One of two parallel rods that carry the tool plate of an air cylinder with 75 mm stroke; 4,000 a year. Distances run forward from the housing's rear face, slide home.

- Runs in two sintered bronze bushes, 20 mm H7 bore, from 1 to 26 mm and from 86.5 to 111.5 mm.
- Plate: back face at 122.5 mm, with a 20.1 mm seat 2 mm deep. An M10 bolt reaches 16.5 mm into the rod, which must be held against turning while it is tightened.
- Behind the housing, a clamp collar 12.5 mm wide with a 5 mm buffer must be settable for any outward travel up to 55 mm.
- A guard stands at -93 mm.
- Load: 90 N across the rod at the tool face, 209.5 mm at full stroke. Sag there, with play, under 0.2 mm.

Sag decides the diameter. From the bush centres, 90 N bends a 20 mm steel rod by 0.044 mm at full stroke, and worst play of 0.074 mm adds 0.13 mm, so 0.18 mm in all. A 16 mm rod would reach 0.24 mm.

Plain bushes need a smooth rod but no deep hardening: C45, turned, ground to 19.92 mm and hard chromed 0.02 mm thick, for 0.04 mm nominal play.

The tail stands 84.5 mm out behind. Less its 2 mm chamfer, the collar and the buffer, that allows 65 mm of set travel and clears the guard by 8.5 mm. The rod is 209 mm long. At the plate end, flats 17 mm across run 11 mm back, so a spanner fits behind the plate while the flats stay 2 mm clear of the front bush.

The part in CadQuery (millimetres):

```python
"""Guide rod. The tail stands on z = 0, the tapped end on top."""

import math
import cadquery as cq

STROKE = 75
BODY_L = STROKE + 37.5
GUIDE_D = 20
RUNNING_PLAY = 0.08
LEAD_IN = 0.5
EDGE = 0.3  # broken edges
DRILL_POINT = 118
PLATE_GAP = 10
PLATE_Y = BODY_L + PLATE_GAP
GUIDE_SEAT_DEPTH = 2
GUIDE_FLATS_AF, GUIDE_FLATS_L = 17, 11  # held by a spanner between plate and body
GUIDE_BOLT = 10
GUIDE_TAP = (8.5, 20, 24)  # drill, thread depth, drill depth
TAIL_L, TAIL_CHAMFER = 84.5, (2, 1)
GUIDE_L = TAIL_L + PLATE_Y + GUIDE_SEAT_DEPTH


def turned(points):
    """A solid turned about Z from the (radius, z) corners of its half section."""
    return cq.Workplane("XZ").polyline(points).close().revolve(360, (0, 0, 0), (0, 1, 0))


def sized_hole(d, depth, drill, drill_depth, sink=EDGE):
    """A blind hole below z = 0, tapped or reamed to d, with its mouth countersunk."""
    point = drill / 2 / math.tan(math.radians(DRILL_POINT / 2))
    return turned([
        (0, 0),
        (d / 2 + sink, 0),
        (d / 2, -sink),
        (d / 2, -depth),
        (drill / 2, -depth),
        (drill / 2, -drill_depth),
        (0, -drill_depth - point),
    ])


r = (GUIDE_D - RUNNING_PLAY) / 2
long, deep = TAIL_CHAMFER
rod = turned([(0, 0), (r - deep, 0), (r, long), (r, GUIDE_L - LEAD_IN), (r - LEAD_IN, GUIDE_L), (0, GUIDE_L)])
rod = rod.cut(sized_hole(GUIDE_BOLT, GUIDE_TAP[1], GUIDE_TAP[0], GUIDE_TAP[2]).translate((0, 0, GUIDE_L)))

# spanner flats
rod = (
    rod.faces(">Z").workplane(origin=(0, 0, GUIDE_L))
    .rarray(GUIDE_FLATS_AF + GUIDE_D, 1, 2, 1)
    .rect(GUIDE_D, GUIDE_D)
    .cutBlind(-GUIDE_FLATS_L)
)

result = rod
```
